Three posts carry the wafer chuck of a plasma etcher and insulate it from the earthed lift below, with 13.56 MHz on the chuck at an estimated 1.5 kV and the chuck at 6 to 65 °C. Each post stands in air on an 88 mm radius inside an earthed case of 107 mm inner radius; from its foot, an M6 stud on an aluminium pillar reaches 12 mm up, the chuck's underside lies at 50 mm, and an M6 set screw reaches 11 mm down from there. The lift pushes the chuck shut with 1160 N, and it could pull down with 1040 N while vacuum still holds the chuck up, shared by the three; 60 posts are needed a year.

Each post has to insulate, and also take about 387 N of push (1160 / 3) or 347 N of pull (1040 / 3). The pull means threads at both ends. Machinable glass-ceramic can be turned and tapped with ordinary tools, which suits 60 pieces a year. Alumina would have to be threaded before firing or ground afterwards.

The post is a plain cylinder, 22 mm in diameter and 50 mm long. Round each M6 thread that leaves 8 mm of ceramic. The section there is 352 mm², so the pull causes only 1 MPa (347 / 352), which is what a brittle material needs.

The tapped holes run 15.2 mm deep with their core, so neither screw bottoms and pushes the ceramic apart. Between them remain 19.6 mm of solid ceramic, and the path along the surface is about 50 mm. The post also stays 8 mm clear of the earthed case (107 - 88 - 11).

Both rims have 1 mm chamfers, as sharp ceramic edges chip.

The model, in OpenSCAD:

```openscad
// Chuck spacer.

$fn = 96;

THREAD_PITCH = 1;  // M6
BACKING_UNDER = -40;
SPACER_UNDER = -90;
SPACER_D = 22;
PILLAR_STUD = 12;
CHAMFER = 1;

height = BACKING_UNDER - SPACER_UNDER;
eps = 0.01;

function core_size(d) = d - THREAD_PITCH;

// A disc with both rims chamfered.
module disc(d, h, c) {
    rotate_extrude()
        polygon([
            [0, 0], [d / 2 - c, 0], [d / 2, c],
            [d / 2, h - c], [d / 2 - c, h], [0, h]
        ]);
}

module drill(d, depth) {
    translate([0, 0, -depth])
        cylinder(d = d, h = depth + eps);
}

// A thread for a screw that reaches so deep, with room for the tap's lead and its chips.
module tap(d, depth) {
    drill(d, depth + 1.5 * THREAD_PITCH);
    drill(core_size(d), depth + 3.2 * THREAD_PITCH);
}

difference() {
    disc(SPACER_D, height, CHAMFER);
    translate([0, 0, height]) tap(6, PILLAR_STUD);
    rotate([180, 0, 0]) tap(6, PILLAR_STUD);
}
```
